- Steadies the free end of an actuator's screw inside the hollow rod that the screw drives.
- Datum: the shoulder where the screw's 12 mm thread ends, forward positive. From there runs a journal 8 mm in diameter and 10 mm long. A 14 mm disc on its end keeps the bush on.
- The rod's steel bore is 18 mm. It slides past at up to 250 mm/s while the screw turns at up to 3,000 rpm.
- For repair the bush must pass, with the screw, through an 18.5 mm hole.
- Air in the rod has to get past the bush: 0.06 litres a second.
- Load: a few newtons, from the screw's weight and imbalance.
- No regular greasing here. 400 a year.

Two motions meet here, turning and sliding, both lightly loaded and without regular grease. Acetal runs dry on steel, so one plain ring does both jobs.

Outside it is 17.7 mm: 0.15 mm of room a side in the rod, and small enough for the 18.5 mm hole. The bore is 8.1 mm on the 8 mm journal. Together they let the screw's tip move 0.2 mm a side. The length is 9.8 mm, so the disc clamps on the journal's end and the bush stays free to turn, with 0.2 mm of end play.

For the air I cut three half-round notches of 3 mm into the outside. They open about 10 mm², so 0.06 l/s passes at some 6 m/s even without the gap around the bush. The front edge has a 0.5 mm chamfer that leads it into the rod.

Bore and outside are turned in one chucking, so they run true to each other.

The model, in CadQuery:

```python
"""Tip bush."""

import cadquery as cq

LEAD_IN = 0.5
TIP_BUSH_D, TIP_BUSH_BORE, TIP_BUSH_L, NOTCH_D, NOTCHES = 17.7, 8.1, 9.8, 3, 3

bush = (
    cq.Workplane("XY")
    .circle(TIP_BUSH_D / 2)
    .extrude(TIP_BUSH_L)
    .faces(">Z")
    .edges()
    .chamfer(LEAD_IN)
    .faces(">Z")
    .workplane(origin=(0, 0, TIP_BUSH_L))
    .hole(TIP_BUSH_BORE)
)

# let the air in the rod pass
notches = (
    cq.Workplane("XY")
    .polarArray(TIP_BUSH_D / 2, 90, 360, NOTCHES)
    .circle(NOTCH_D / 2)
    .extrude(TIP_BUSH_L)
)

result = bush.cut(notches)
```
